A waste-water tank has a lift-off lid, and the joint between them needs a seal that stays on the lid. An air pump holds up to 8 kPa of suction in the tank. The contents are dirty water, hair and detergent, and the owner opens it by hand every few days.

All sizes start from the tank's outer outline at its rim: 116 by 238, corners 13. Each long side has two inward flutes, centred 65 either side of the middle, 4.5 deep, 24 long at the bottom and 33 at the mouth, with ridges rounded 9 and valleys 2. The tank's inner face lies 2.2 inside this outline and leans in by 1 degree going down. The lid's spigot lies 4.3 inside it, from 2 to 8 below the rim, under a step at 2. We need 50,000 a year.

The joint is nearly 700 mm long, and a squeezed cord all the way round would make the lid hard to close. A thin fin that wipes the wall needs far less force.

The ring is EPDM, which stands water and detergent, and it is pressed to the fluted outline in one piece. A band 1 mm thick and 5 high lies on the spigot, right under the step, and gives enough face for bonding.

From its middle a fin 0.9 thick reaches 1.4 outwards. Its edge lies 1.9 inside the tank's outline. At that depth the wall lies about 2.3 inside, so the fin is bent by 0.4 all round. That takes up the scatter of two large mouldings. The fin follows the flutes too, with the same overlap.

The model, in CadQuery:

```python
"""Dirty tank seal. Its thin fin wipes the tank's wall."""

import math
import cadquery as cq

WALL = 2.2
WELL_W = 118
WELL_L = 240
WELL_R = 14
LATCH_Y = 65
FLUTE = 4.5
LUG_W = 12


def lean(height, draft):
    return abs(height) * math.tan(math.radians(draft))


def both(points):
    """The points and their mirror images across x = 0, in order round an outline."""
    return [*points, *[(-x, *rest) for x, *rest in reversed(points)]]


def poly(*corners):
    """Corners (x, y, radius)."""
    points = [(x, y) for x, y, _ in corners]
    sketch = cq.Sketch().polygon([*points, points[0]])
    for x, y, r in corners:
        corner = cq.selectors.NearestToPointSelector((x, y, 0))
        sketch = sketch.reset().vertices(corner).fillet(r)
    return sketch.reset()


def fluted_plan(inset):
    """The dirty tank's outline."""
    x, y, r, half = WELL_W / 2 - 1 - inset, WELL_L / 2 - 1 - inset, WELL_R - 1 - inset, LUG_W + lean(inset, 22.5)
    edge, root = 9 - inset, 2 + inset
    flute = lambda at: [(x, at - half - FLUTE, edge), (x - FLUTE, at - half, root), (x - FLUTE, at + half, root), (x, at + half + FLUTE, edge)]
    return poly(*both([(x, -y, r), *flute(-LATCH_Y), *flute(LATCH_Y), (x, y, r)]))


def ring(outer, inner, start, height):
    """The band between two insets of the outline, from start upwards."""
    plane = cq.Workplane("XY", origin=(0, 0, start))
    hollow = plane.placeSketch(fluted_plan(inner)).extrude(height)
    return plane.placeSketch(fluted_plan(outer)).extrude(height).cut(hollow)


SEAL_Z = -4.5

body = ring(3.3, 4.3, SEAL_Z - 2.5, 5)
fin = ring(WALL - 0.3, 4, SEAL_Z, 0.9)

result = body.union(fin)
```
